Please design the motor-side pulley of a robot's shoulder drive. The belt is HTD, 5 mm pitch, 305 long and 10 wide, at 100 mm centres. The driven pulley has 21 teeth, and the drive runs 1:1.

Positions count from the motor's face. The shaft is Ø14 with a 5 × 5 key standing to 9 mm from the axis, a shoulder at 6 mm, and its end at 24 mm with an M4 thread. The driven pulley's toothed track lies from 13 to 24.5 mm. A flat washer under the end screw will keep the belt on at the outer side.

Peak torque is 3.8 N m at up to 6,000 rpm, reversing, in a dry covered space. Weight at this place is carried by the arm. We build 1,200 a year.

A 1:1 drive means 21 teeth here too, with a pitch radius of 16.7 mm. The belt then pulls with 3.8 / 0.0167 = 227 N, which aluminium teeth carry easily and with less weight than steel. The pulley is turned from 6061-T6 bar; its grooves are milled and the keyway is broached.

Lengthwise it has three steps. A Ø22 nose, 5.5 mm long, bridges the gap from the shaft's shoulder. A fixed rim follows, Ø38 and 1.5 mm thick. The track is 11.5 mm long, so the 10 mm belt has some room to wander.

The second rim is the washer, so the grooves run out at the open end and the belt slips on from there. The pulley stands 0.5 mm past the shaft, so the screw clamps it against the shoulder.

Between the keyway and the nearest groove, over 4 mm of metal remains.

The model, in build123d:

```python
"""L motor pulley. z = 0 is the nose's end on the shaft's shoulder, 6 mm from the motor's face; z points away from the motor."""

import math
from functools import cache
from typing import NamedTuple
from build123d import *

LEAD = 0.5


class Belt(NamedTuple):
    """An HTD belt and the teeth of its two pulleys."""
    pitch: int
    length: int
    width: int
    motor: int
    driven: int

    def radius(self, teeth):
        """A pulley's outside radius: the pitch line runs in the belt's cords."""
        return teeth * self.pitch / math.tau - {5: 0.57, 3: 0.38}[self.pitch]

    @property
    def centres(self):
        free = self.length - self.pitch * (self.motor + self.driven) / 2
        return (free + math.sqrt(free**2 - 2 * (self.pitch * (self.driven - self.motor) / math.pi) ** 2)) / 4


L_BELT = Belt(5, 305, 10, 21, 21)
R_HUB_D = 25


def outline(points):
    """A flat face through (x, y) or (x, y, corner radius)."""
    with BuildSketch() as s:
        Polygon(*[p[:2] for p in points], align=None)
        for p in points:
            if len(p) > 2:
                fillet(s.vertices().sort_by_distance((p[0], p[1], 0))[0], p[2])
    return s.sketch if s.face().normal_at().Z > 0 else Sketch([-s.face()])


def block(x0, x1, y0, y1, z0, z1):
    return Solid.make_box(abs(x1 - x0), abs(y1 - y0), abs(z1 - z0), Plane((min(x0, x1), min(y0, y1), min(z0, z1))))


def cut(*solids):
    add(list(solids), mode=Mode.SUBTRACT)


class Round(NamedTuple):
    """A turned shape from z = start: (diameter, up to z) outside and inside, with every outside corner chamfered."""
    start: float
    outside: list
    inside: list = []
    edge: float = LEAD

    def contour(self, steps, sign):
        """(radius, z) along one wall, from start to end; sign is 1 outside and -1 inside."""
        wall = lambda k: abs(self.outside[k][0] - (self.inside[k][0] if self.inside else 0)) / 2
        points, z0 = [], self.start
        for k, (d, z1) in enumerate(steps):
            drops = [sign * (d - steps[j][0]) / 2 if 0 <= j < len(steps) else wall(-1 if j > 0 else 0) for j in (k - 1, k + 1)]
            a, b = (round(min(self.edge, drop / 3, (z1 - z0) / 3), 1) if drop > 0 and d else 0 for drop in drops)
            r = d / 2
            points += [(r - sign * a, z0), (r, z0 + a)] if a else [(r, z0)]
            points += [(r, z1 - b), (r - sign * b, z1)] if b else [(r, z1)]
            z0 = z1
        return points

    @property
    def end(self):
        return self.outside[-1][1]

    def revolve(self):
        points = self.contour(self.outside, 1) + self.contour(self.inside or [(0, self.end)], -1)[::-1]
        revolve(Plane.XZ * outline(points), Axis.Z)


def machine(features):
    for feature in features:
        cut(*feature.solids())


KEYS = {8: (2, 1.2, 8), 10: (3, 1.8, 10), 14: (5, 3, 14), R_HUB_D: (2, 1.2, 8)}  # shaft: width, depth of seat and length of its DIN 6885 key


def keyway_top(shaft):
    w, deep, _ = KEYS[shaft]
    return shaft / 2 - deep + w + 0.2


def keyway(shaft, z0, z1):
    cut(block(0, keyway_top(shaft), -KEYS[shaft][0] / 2, KEYS[shaft][0] / 2, z0, z1))


class Pulley(NamedTuple):
    belt: Belt
    teeth: int
    bore: float
    nose: tuple  # diameter, length
    rim: float  # thickness

    @property
    def rim_d(self):
        return round(2 * self.belt.radius(self.teeth) + self.belt.pitch + 0.5)

    @property
    def foot(self):
        return self.nose[1] + self.rim

    @property
    def shape(self):
        top = self.foot + self.belt.width + 1.5
        return Round(0, [self.nose, (self.rim_d, self.foot), (round(2 * self.belt.radius(self.teeth), 2), top)], [(self.bore, top)], 0.3)

    def groove(self):
        """An HTD groove: the radius of its bottom, how far out that is centred, and the radius on the teeth's tips."""
        r, tip = {5: (1.6, 0.45), 3: (0.95, 0.3)}[self.belt.pitch]
        return r, round(math.sqrt((self.belt.radius(self.teeth) + 0.02 - tip) ** 2 - (r + tip) ** 2), 2), tip

    def build(self, features=()):
        r, centre, tip = self.groove()
        with BuildSketch() as groove:
            with Locations((centre, 0)):
                Circle(r)
                Rectangle(3 * tip, 2 * (r + tip), align=(Align.MIN, Align.CENTER))
            with Locations((centre, r + tip), (centre, -r - tip)):
                Circle(tip, mode=Mode.SUBTRACT)
        with BuildPart() as p:
            self.shape.revolve()
            with BuildSketch(Plane.XY.offset(self.foot)):
                with PolarLocations(0, self.teeth):
                    add(groove.sketch)
            extrude(amount=self.belt.width + 2, dir=(0, 0, 1), mode=Mode.SUBTRACT)
            if self.bore in KEYS:
                keyway(self.bore, 0, self.shape.end)
            machine(features)
        return p.part


L_MOTOR_PULLEY = Pulley(L_BELT, L_BELT.motor, 14, (22, 5.5), 1.5)


@cache
def make_l_motor_pulley():
    return L_MOTOR_PULLEY.build()


result = make_l_motor_pulley()
```
